Please design the main part of a cable duct that screws across the front of a 19-inch rack. Datum: the middle of the face on the posts, x along the rack, y forward.

- **Posts:** part 482.6 mm wide, 43.65 mm high at most with finish. Two 10 x 7 mm oblong holes at x = ±232.55, mid-height, for M6 screws driven from the front.
- **Cover:** its flat inner face rests on your part at y = 85. Its flanges reach back to y = 74.7, with inner faces 41.1 mm apart. Each flange has two inward dimples at x = ±188, y = 79.8: 1.6 mm high, 5 mm across, 45 degree sides, 1.8 mm crown. The cover is stiff, so your part must give as it snaps on, and let go to a hand pull.
- **Cords:** 40 of 6 mm, from 24 ports above and below, spread over 420 mm. They fall at y = 60 and leave sideways or to the rear (plugs 11.7 mm wide). Most must enter already plugged in.

Load: 50 N of cords, spread along it. Dry rooms; 20,000 a year.

The cords need an open-ended channel, and the cover needs springs. Slotting the walls into fingers gives both. I use 1.2 mm DC01, pressed and folded in a die, then powder coated.

Eight slots a wall at 53 mm pitch serve three ports each. They run from y = 8 to 74, past where the cords fall. Six open through 10 mm gates, which pass a 6 mm cord; the T-shaped tips then keep it in. The outer two stay closed, because the dimples at x = ±188 need metal there.

Each bridge has an oblong seat, 10 x 5 mm and 0.8 mm deep, which tolerates a cover put on a little aside. In the cover, the walls lean in by 1.45 degrees, from 43.5 mm high at the posts, so that the seats' floors meet the dimples' crowns, 37.9 mm apart. A part formed to that lean would grip too weakly: only the coats, 0.075 mm thick, would press each catch onto its dimple, by about 0.35 mm, while a folded wall scatters by 0.5 mm. So the walls are drawn and formed 0.3 degrees wider, leaning in by 1.15 degrees. This adds 0.4 mm at the seats, and the press of about 0.75 mm then outdoes the scatter.

Lips of 7 mm stiffen the tips and stop the cover. The 26 mm between them lets a screwdriver through. Three openings of 120 x 16 mm in the web pass plugs to the rear.

The part in CadQuery (millimetres):

```python
"""Body. Origin: the middle of the face that lies on the rack's posts."""

from math import atan, degrees, radians, tan
import cadquery as cq

WIDTH = 482.6
HEIGHT = 43.5  # of web and cover alike: with the coat, both stay within the standard's 43.65
SCREW_PITCH = 465.1
SCREW_SLOT = (10, 7)
SHEET = 1.2
BEND_R = 1
CORNER = 1  # off the free corners of the lips, which cords and hands meet
DEPTH = 85
LIP = 7
OPENING = (120, 16)
OPENING_PITCH = 140
OPENING_COUNT = 3
SLOT_W = 35
SLOT_PITCH = 53
SLOT_COUNT = 8
SLOT_ROOT = 8
SLOT_FRONT = 74
SLOT_R = 5
GATE_W = 10
GATE_R = 1
CATCH_PITCH = 376
DIMPLE_D = 5
DIMPLE_H = 1.6
SEAT = (10, 5)  # oblong, for the pitch error between two dies and for a cover that is put on aside
SEAT_H = 0.8
SEAT_Y = 79  # a sheet's thickness clear of the lip's bend
PRELOAD = 0.3  # degrees that the walls are formed wider than they sit in the cover


def row(count, pitch):
    """Places along x, centred on the panel."""
    return [(i - (count - 1) / 2) * pitch for i in range(count)]


def height_at(y):
    """The body's height over its walls."""
    return HEIGHT - 2 * y * tan(radians(LEAN))


SLOTS = row(SLOT_COUNT, SLOT_PITCH)
GATES = SLOTS[1:-1]
CROWN = DIMPLE_D - 2 * DIMPLE_H  # the dimple's crown is flat
FLOOR = [size - 2 * SEAT_H for size in SEAT]
DIMPLE_Y = SEAT_Y + (FLOOR[1] - CROWN) / 2  # at the foot of the seat's front slope
# In the cover, the walls close in by PRELOAD more, to where the crowns sit on the seats' floors
LEAN = degrees(atan((SHEET + DIMPLE_H - SEAT_H) / (DIMPLE_Y - CROWN / 2))) - PRELOAD


def seat_shape():
    """What the body's embossing punch raises from z = 0."""
    return cq.Workplane("XY").slot2D(*SEAT).extrude(SEAT_H, taper=45).val()


def catch_planes(y, height, lean=0):
    """Four places on the outside of a channel of that height, each with z pointing into the metal."""
    return [cq.Plane((x, y, side * height / 2), (1, 0, 0), (0, -tan(radians(lean)), -side))
            for x in row(2, CATCH_PITCH) for side in (-1, 1)]


# Web, two walls and two return lips
tips = height_at(DEPTH)
body = (
    cq.Workplane("YZ", origin=(-WIDTH / 2, 0, 0))
    .polyline([(0, -HEIGHT / 2), (DEPTH, -tips / 2), (DEPTH, tips / 2), (0, HEIGHT / 2)])
    .close()
    .extrude(WIDTH)
    .edges("|X")
    .fillet(BEND_R + SHEET)
    .faces("<X or >X")
    .shell(-SHEET)
    .cut(cq.Workplane("XY", origin=(0, DEPTH, 0)).box(WIDTH, 4 * SHEET, tips - 2 * LIP))
)

# Cable openings and screw slots in the web
openings = (
    cq.Workplane("XZ")
    .rarray(OPENING_PITCH, 1, OPENING_COUNT, 1)
    .slot2D(*OPENING)
    .extrude(-SHEET)
)
screw_slots = cq.Workplane("XZ").rarray(SCREW_PITCH, 1, 2, 1).slot2D(*SCREW_SLOT).extrude(-SHEET)
body = body.cut(openings).cut(screw_slots)

# Cable slots in both walls; all but the outer two open to the front through a gate
slot = (
    cq.Workplane("XY", origin=(0, 0, -HEIGHT))
    .moveTo(-SLOT_W / 2, SLOT_ROOT + SLOT_W / 2)
    .threePointArc((0, SLOT_ROOT), (SLOT_W / 2, SLOT_ROOT + SLOT_W / 2))
    .lineTo(SLOT_W / 2, SLOT_FRONT)
    .lineTo(-SLOT_W / 2, SLOT_FRONT)
    .close()
    .extrude(2 * HEIGHT)
    .edges("|Z")
    .edges(">Y")
    .fillet(SLOT_R)
)
gate = (
    cq.Workplane("XY", origin=(0, SLOT_FRONT, 0))
    .box(GATE_W, DEPTH + SHEET - SLOT_FRONT, 2 * HEIGHT, centered=(True, False, True))
)
gated_slot = (
    slot.union(gate)
    .edges(cq.selectors.BoxSelector((-GATE_W, SLOT_FRONT - 0.5, -1), (GATE_W, SLOT_FRONT + 0.5, 1)))
    .fillet(GATE_R)
)
for x in SLOTS:
    body = body.cut((gated_slot if x in GATES else slot).translate((x, 0, 0)))
body = body.edges("|Y").edges(">Y").chamfer(CORNER)

# Seats for the cover's dimples, in the bridges that close the outer slots
seat = seat_shape()
for plane in catch_planes(SEAT_Y, height_at(SEAT_Y), LEAN):
    raised = seat.moved(plane.location * cq.Location((0, 0, SHEET)))
    sunk = seat.moved(plane.location)
    body = body.union(cq.Workplane(obj=raised)).cut(cq.Workplane(obj=sunk))

result = body
```
